Waste nitrogen from two wafer dryers leaves the machine through its rear panel, and the site connects a 1-1/4 inch exhaust pipe there. I need the pipe end it connects to.

The outside must be 42.2 mm, for a sleeve coupling. The panel is polypropylene with a 42.4 mm hole. From its outer face the hole is 9 mm deep; behind that lies the open chamber that collects the gas, and nothing may reach into it. A drain pipe 48.3 mm in diameter leaves 68 mm below, centre to centre. The machine's depth limit allows up to 125 mm behind the panel.

Flow is at most 2 × 200 = 400 L/min, moist, warm and with traces of dilute peroxide, at almost no pressure. Allow 100 N sideways at the outer end from the site's pipe. The joint to the panel must be gas-tight. One per machine, 150 a year.

A length of standard pipe does this job: 1-1/4 inch schedule 40, which has the 42.2 mm outside that the coupling needs. It is polypropylene, like the panel, so the two can be hot-air welded into one gas-tight piece, and moist gas with peroxide doesn't attack it.

The wall is 3.6 mm, which leaves a 35 mm bore. At 400 L/min the gas moves at 0.0067 m³/s / 0.00096 m² = 7 m/s, slow enough to cause little back pressure.

It is sawn to 50 mm. Nine sit in the panel's hole and end level with the chamber; 41 stand outside for the sleeve to grip, well within the 125 mm allowed. A 100 N side pull at the end bends the pipe at the panel with 100 × 41 / 3,890 mm³ = 1.1 MPa.

Both ends are plain.

The part in build123d (millimetres):

```python
"""Exhaust stub."""

from build123d import *

UP = (0, 0, 1)
OUTLET_L = 50
EXHAUST_D = 42.2
EXHAUST_WALL = 3.6


def at(point, way=UP, x_way=None):
    """The place at point whose z points along way."""
    return Plane(origin=point, x_dir=x_way, z_dir=way).location


def boss(diameter, length, starts=((0, 0, 0),), way=UP, mode=Mode.ADD):
    with Locations(*[at(p, way) for p in starts]):
        Cylinder(diameter / 2, length, align=(Align.CENTER, Align.CENTER, Align.MIN), mode=mode)


def drill(diameter, depth, starts=((0, 0, 0),), way=UP):
    boss(diameter, depth, starts, way, Mode.SUBTRACT)


bore = EXHAUST_D - 2 * EXHAUST_WALL
outside = EXHAUST_D
length = OUTLET_L

with BuildPart() as ring:
    boss(outside, length)
    drill(bore, length)

result = ring.part
```
